An unhitched toy trailer needs a support under its drawbar, so that it does not tip forward when a child presses on the bed. The worst press puts about 20 N on the foot.

The pivot is 40 mm above the floor, in two 5 mm cross holes. The drawbar is a channel, open below. Beside the pivot two pads face each other, 14.2 mm apart, and ramps lead up to the holes from below. Each pad has an upright groove, 3.2 mm wide and 1.1 mm deep with 42 degree flanks, centred 4.6 mm ahead of the pivot. A solid cross wall stands 10 mm behind the pivot. Its lower front edge is bevelled at 45 degrees, from 4.4 to 6.2 mm below the pivot. The channel's roof is 9 mm above the pivot and falls 0.8 mm in every 10 mm forward.

The support swings forward through 108 degrees to its folded position, where it must stay at least 10 mm off the floor. It should click into place at both ends, and go in by hand without loose parts. Sand gets everywhere. Yearly need: 60,000.

No loose parts means that pivot and click are moulded on, in ABS. The leg is 13.7 mm wide, which leaves 0.25 mm to each pad. Its upper end is split into two cheeks, 2.2 mm thick at the pegs, that spring inward while their 4.7 mm pegs ride up the ramps into the holes.

A nub on each cheek stands 0.85 mm beyond the pad's face. It sits 7.8 mm from the pivot, 54 degrees below level. After a swing of 108 degrees it is 54 degrees above level, in the same upright groove. One groove therefore serves both ends, and the cheeks are relaxed in each.

The strut slants back, so that the shoe stands behind the pivot. A load from the floor then presses the leg against the cross wall and cannot fold it. The shoe clears the floor by 0.5 mm when down; folded, the lowest point is 16 mm up. A slide from the rear hollows the strut, leaving a middle rib that meets the wall.

CAD program (FreeCAD, mm):

```python
"""Parking leg. Drawn about its pivot. Its cheeks spring into the drawbar, and their nubs hold it down or folded."""

from math import cos, radians, sin, tan
import FreeCAD as App
import Part
from FreeCAD import Vector

WALL = 1.8
DRAFT = 0.6
LEG_AT, LEG_PEG, LEG_Y, LEG_FOLD = (203, 40), 5, 6.85, 108
LEG_WALL = 1.8
LEG_PEG_Y = 9.3
LEG_NUB_R, LEG_NUB_Y, LEG_NUB_TIP, LEG_RAMP = 7.8, 7.95, 1.3, 42  # a nub on each cheek lies in a groove of the pad, down and folded
LEG_NUB = (LEG_NUB_R * cos(radians(LEG_FOLD / 2)), -LEG_NUB_R * sin(radians(LEG_FOLD / 2)))


def rect(a0, a1, b0, b1):
    return [(a0, b0), (a1, b0), (a1, b1), (a0, b1)]


def drafted(near, along, taper):
    """A prism from the wire near, with sharp corners, that narrows by taper on its way along the vector."""
    far = near.makeOffset2D(-along.Length * tan(radians(taper)), 2).translated(along)
    return Part.makeLoft([near, far], True, True)


def flared(x, outline, depth, taper=-DRAFT):
    """A prism from the upright plane at x, drawn in y and z, that widens by the draft along x."""
    corners = [Vector(x, y, z) for y, z in outline]
    return drafted(Part.makePolygon(corners + corners[:1]), Vector(depth, 0, 0), taper)


def rounded(before, corner, after, radius):
    """The arc that rounds a corner between its two neighbours."""
    u = (before - corner).normalize()
    v = (after - corner).normalize()
    half = u.getAngle(v) / 2
    reach = radius / tan(half)
    middle = corner + (u + v).normalize() * (radius / sin(half) - radius)
    return Part.Arc(corner + u * reach, middle, corner + v * reach)


LEG_SOLE = 0.5 - LEG_AT[1]
LEG_WEB = [(-11, -17), (-30, -28), (-21.4, LEG_SOLE + WALL), (-21.4, LEG_SOLE), (20, LEG_SOLE), (20, -17)]


def leg_channel():
    channel = flared(-39, rect(LEG_WALL - LEG_Y, LEG_Y - LEG_WALL, LEG_SOLE + WALL, 10), 50, DRAFT)
    corners = [Vector(x, -LEG_Y, z) for x, z in LEG_WEB]
    web = Part.Face(Part.makePolygon(corners + corners[:1])).extrude(Vector(0, 2 * LEG_Y, 0))
    rib = flared(-39, rect(-0.6, 0.6, LEG_SOLE, 11), 50)  # a middle rib, which meets the stops
    # gussets where the cheeks leave the web
    gusset = flared(-39, [(LEG_Y, -11), (2.8, -17.2), (2.8, -17.8), (LEG_Y, -17.8)], 50)
    return channel.cut(web).cut(rib).cut(gusset).cut(gusset.mirror(Vector(0, 0, 0), Vector(0, 1, 0)))


points = [Vector(x, 0, z) for x, z in [
    (1.5, 7.5), (-31.5, -25.5), (-38, LEG_SOLE), (-18, LEG_SOLE),
    (-18, LEG_SOLE + 1.5), (-27.5, -28.5), (7.6, -8.4),
]]
top = rounded(points[-1], points[0], points[1], 4.3)
front = rounded(points[-2], points[-1], points[0], 4.3)
sides = Part.makePolygon([top.EndPoint] + points[1:-1] + [front.StartPoint])
outline = Part.Wire(
    sides.Edges + [front.toShape(), Part.makeLine(front.EndPoint, top.StartPoint), top.toShape()]
)
cheek = drafted(outline, Vector(0, -LEG_Y, 0), DRAFT)
peg = Part.makeCylinder((LEG_PEG - 0.3) / 2, LEG_PEG_Y - LEG_Y, Vector(0, -LEG_Y, 0), Vector(0, -1, 0))
peg = peg.makeChamfer(0.4, min(peg.Faces, key=lambda f: f.CenterOfMass.y).Edges)
high = LEG_NUB_Y - LEG_Y
nub = Part.makeCone(
    LEG_NUB_TIP / 2 + high / tan(radians(LEG_RAMP)),
    LEG_NUB_TIP / 2,
    high,
    Vector(LEG_NUB[0], -LEG_Y, LEG_NUB[1]),
    Vector(0, -1, 0),
)
half = cheek.fuse(peg).fuse(nub)
leg = half.fuse(half.mirror(Vector(0, 0, 0), Vector(0, 1, 0))).cut(leg_channel()).removeSplitter()

result = leg
Part.show(result)
```
